This is the conductor of a 36 kV oil-filled bushing, carrying 1000 A, and 25 kA for 2 s. Measured from its lower end, an M30 x 2 terminal grips the first 42 mm, or as little as 22 mm, with a 15 mm locking nut above it; a brass collar, soft-soldered to it, sits from 504 to 556 with an 8 mm cross pin at 530; a rubber ring seals on a 30 mm diameter between 597 and 613; an M30 x 2 nut sits at 634 to 649, and a clamped M30 x 2 terminal at 654 to 715. Nut and collar stretch it with 11.7 kN, the busbar pulls sideways with 1250 N at 754, the lower part stands in hot oil, and 3,000 are needed yearly.

Copper ETP carries the current with little loss: 1.4 A/mm² in the plain 30 mm section and 1.7 A/mm² at the thread root. Hard-drawn bar already has the right diameter, so the rod is only faced to 716 mm, chamfered 1.5 mm, threaded and cross-drilled.

The lower thread is 62 mm long, enough for terminal and locking nut at every setting. The upper one is 90 mm and starts at 626, which leaves 13 mm of plain surface above the rubber ring. A seal on a thread would leak.

The side pull acts 105 mm above the nut and gives 131 N·m, or 64 MPa at the thread root, which hard copper stands. The 8 mm cross hole leaves 470 mm². The nut's pull is only 25 MPa there, and the collar shares the current.

The model, in CadQuery:

```python
"""Rod."""

import cadquery as cq

COLLAR_GASKET = (66, 55.5, 2)  # a hard cushion with oil on both sides
TAIL_Z = -180
HEAD_Z = 418
SHOULDER_Z = HEAD_Z - 35
LUG_Z = TAIL_Z - 15  # a spanner holds the hexagon between porcelain and lug
TERMINAL_L = 80
ENGAGED = 42  # set up to 20 lower for a porcelain that fires long, and locked (120 Nm) before the stem goes in
ROD_D = 30
ROD_CHAMFER = 1.5
TIP_Z = 559
FOOT_Z = LUG_Z + TERMINAL_L - ENGAGED
ROD_L = TIP_Z - FOOT_Z
COLLAR_T = 16
COLLAR_Z = SHOULDER_Z - COLLAR_GASKET[2]
PIN_D = 8
PIN_Z = COLLAR_Z - COLLAR_T / 2

pin_hole = (
    cq.Workplane("YZ")
    .center(0, PIN_Z - FOOT_Z)
    .circle(PIN_D / 2)
    .extrude(ROD_D, both=True)
)

rod = (
    cq.Workplane("XY")
    .circle(ROD_D / 2)
    .extrude(ROD_L)
    .edges("%CIRCLE")
    .chamfer(ROD_CHAMFER)
    .cut(pin_hole)
)

result = rod
```
